Round the base of a delivery robot, knocked by chairs and splashed, runs a wall from the floor plate's underside, 80 mm above the floor, to the deck's underside at 328; it follows the deck's outline (radius 270, flats at y ±250 and x 259, x rearward from the middle) and bears up to 750 N from it. Forward of x 10 a scanner looks out between heights 190 and 250, where 1.2 mm plates close the bay above and below, and lights shine out 16 mm high at 287, from 13 to 58° either side of the front. The rear flat takes, on its centreline, a 12 mm socket at 266, an 82×40 infrared view at 197 with M3 screws at 96×56, a 64×34 spigot at 117, and a 45×19 sensor nose at 82 with M3 screws 54 apart at 65; 200 a year.

The load is small: even if only the 740 mm of 1.2 mm sheet that the scanner's slot and the infrared view leave carry the 750 N, that is 0.85 MPa on average. With the load over the robot's middle, 166 mm ahead of that section's centre, it is 4.5 MPa at the slot's ends. The thickness is therefore chosen for welding and rolling, and DC01 bends well.

One strip makes the whole wall. It is laser-cut flat with its openings, creased six times on the brake, rolled in three arcs and closed by one ground weld. A straight of 7 mm separates each crease from its arc, so that brake and rolls don't have to work the same spot.

The scanner's slot is cut 62.5 mm high, because the bay's two plates lie on its cut edges. The light openings have 4 mm corners. At the rear the sensor's screws lie below the wall's lower edge, so a tab 124 mm wide reaches down to 56 mm there. The spigot's opening has 0.3 mm of play on each side.

CAD program (CadQuery, mm):

```python
"""Shell. One strip, creased and rolled; its seam is welded and ground flush. Its lower edge lies on z = 0, 80 mm above the floor."""

import math
import cadquery as cq

PLAN_R = 270
HALF_WIDTH = 250
REAR_X = 259
CREASE_R = 3
CREASE_LEG = 7  # straight between a crease and a rolled arc
SKIN_T = 1.2
FIT_UP = 0.1  # gap round a plate that is welded into a rolled piece
CLEAR = {3: 3.4, 4: 4.5, 5: 5.5, 6: 6.6, 8: 9}  # ISO 273 medium
SHELL_Z = 80
DECK_Z = 330
DECK_T = 2
SHELL_H = DECK_Z - DECK_T - SHELL_Z
SLOT_Z, SLOT_H, SLOT_END_X = 190, 60, 10
LIGHT_Z, LIGHT_H, LIGHT_FROM, LIGHT_TO = 287, 16, 13, 58  # degrees from the front
LIGHT_CORNER = 4
TAB_W, TAB_Z, TAB_CORNER = 124, 56, 14
SOCKET_Z, SOCKET_HOLE = 266, 12.2
WINDOW_Z, WINDOW_W, WINDOW_H = 197, 82, 40
WINDOW_SCREWS = (96, 56)
CONTACT_Z = 117
BLOCK_SPIGOT = (64, 34, 1)
SONAR_Z, SONAR_OVAL = 82, (46, 20)
SONAR_SCREW_Z, SONAR_SCREW_PITCH = 65, 54
SIDES = (-1, 1)
FAR = 2000


def sin(degrees):
    return math.sin(math.radians(degrees))


def cos(degrees):
    return math.cos(math.radians(degrees))


def grid(pitch, at=(0, 0)):
    """The four corners of a rectangular hole pattern."""
    return [(at[0] + i * pitch[0] / 2, at[1] + j * pitch[1] / 2) for i in SIDES for j in SIDES]


def belt(bends, inset=0.0):
    """A closed outline of straights and arcs round the bends (x, y, r); r > 0 turns left. inset moves the line to its left."""
    runs = []
    for (x0, y0, r0), (x1, y1, r1) in zip(bends, bends[1:] + bends[:1]):
        heading = math.atan2(y1 - y0, x1 - x0) + math.asin((r0 - r1) / math.hypot(x1 - x0, y1 - y0))
        right = cq.Vector(math.sin(heading), -math.cos(heading))
        runs.append((cq.Vector(x0, y0) + right * (r0 - inset), cq.Vector(x1, y1) + right * (r1 - inset)))
    outline = cq.Workplane("XY").moveTo(runs[0][0].x, runs[0][0].y)
    for (_, end), (start, _) in zip(runs, runs[1:] + runs[:1]):
        outline = outline.lineTo(end.x, end.y).tangentArcPoint((start.x, start.y), relative=False)
    return outline.close()


def base_plan(inset=0.0):
    """The bends of the base's outline."""
    r, y, x = PLAN_R - inset, HALF_WIDTH - inset - CREASE_R, REAR_X - inset - CREASE_R
    reach = math.hypot(r - CREASE_R, CREASE_LEG)
    side, rear = math.sqrt(reach**2 - y**2), math.sqrt(reach**2 - x**2)
    half = [(x, rear, CREASE_R), (0, 0, r), (side, y, CREASE_R), (-side, y, CREASE_R)]
    return half + [(0, 0, r)] + [(a, -b, q) for a, b, q in reversed(half)]


def radial(angle, z):
    """A plane that looks outward from the robot's middle."""
    return cq.Plane((0, 0, z), (-sin(angle), cos(angle), 0), (cos(angle), sin(angle), 0))


LIGHT_MID = (LIGHT_FROM + LIGHT_TO) / 2


def light_room(angle, z, height):
    """A window with rounded corners, cut square to the front arc."""
    span = (LIGHT_TO - LIGHT_FROM) / 2 - math.degrees(LIGHT_CORNER / PLAN_R)
    rays = [(FAR * cos(a), FAR * sin(a)) for a in (angle - span, angle, angle + span)]
    room = cq.Workplane("XY", origin=(0, 0, z - height / 2)).polyline([(0, 0), *rays]).close().extrude(height)
    for side in SIDES:
        room = room.union(
            cq.Workplane(radial(angle + side * span, z))
            .workplane(offset=PLAN_R)
            .slot2D(height, 2 * LIGHT_CORNER, 90)
            .extrude(15, both=True)
        )
    return room


shell = belt(base_plan()).extrude(SHELL_H).cut(belt(base_plan(), SKIN_T).extrude(SHELL_H))

# tab under the rear flat
low = TAB_Z - SHELL_Z
shell = shell.union(
    cq.Workplane("YZ", origin=(REAR_X, 0, 0))
    .polyline([
        (-TAB_W / 2, 0),
        (-TAB_W / 2, low + TAB_CORNER),
        (TAB_CORNER - TAB_W / 2, low),
        (TAB_W / 2 - TAB_CORNER, low),
        (TAB_W / 2, low + TAB_CORNER),
        (TAB_W / 2, 0),
    ])
    .close()
    .extrude(-SKIN_T)
)

# lidar slot; its floor and ceiling lie on the cut edges
shell = shell.cut(
    cq.Workplane("XY")
    .box(FAR, FAR, SLOT_H + 2 * SKIN_T + FIT_UP, centered=(False, True, False))
    .translate((SLOT_END_X - FAR, 0, SLOT_Z - SKIN_T - SHELL_Z))
)

for side in SIDES:
    shell = shell.cut(light_room(180 + side * LIGHT_MID, LIGHT_Z - SHELL_Z, LIGHT_H))

shell = shell.cut(
    cq.Workplane("YZ", origin=(REAR_X, 0, -SHELL_Z))
    .moveTo(0, SOCKET_Z)
    .circle(SOCKET_HOLE / 2)
    .moveTo(0, WINDOW_Z)
    .rect(WINDOW_W, WINDOW_H)
    .moveTo(0, CONTACT_Z)
    .rect(BLOCK_SPIGOT[0] + 0.6, BLOCK_SPIGOT[1] + 0.6)
    .moveTo(0, SONAR_Z)
    .slot2D(*SONAR_OVAL)
    .pushPoints(grid(WINDOW_SCREWS, (0, WINDOW_Z)) + [(s * SONAR_SCREW_PITCH / 2, SONAR_SCREW_Z) for s in SIDES])
    .circle(CLEAR[3] / 2)
    .extrude(-2 * SKIN_T)
)

result = shell
```
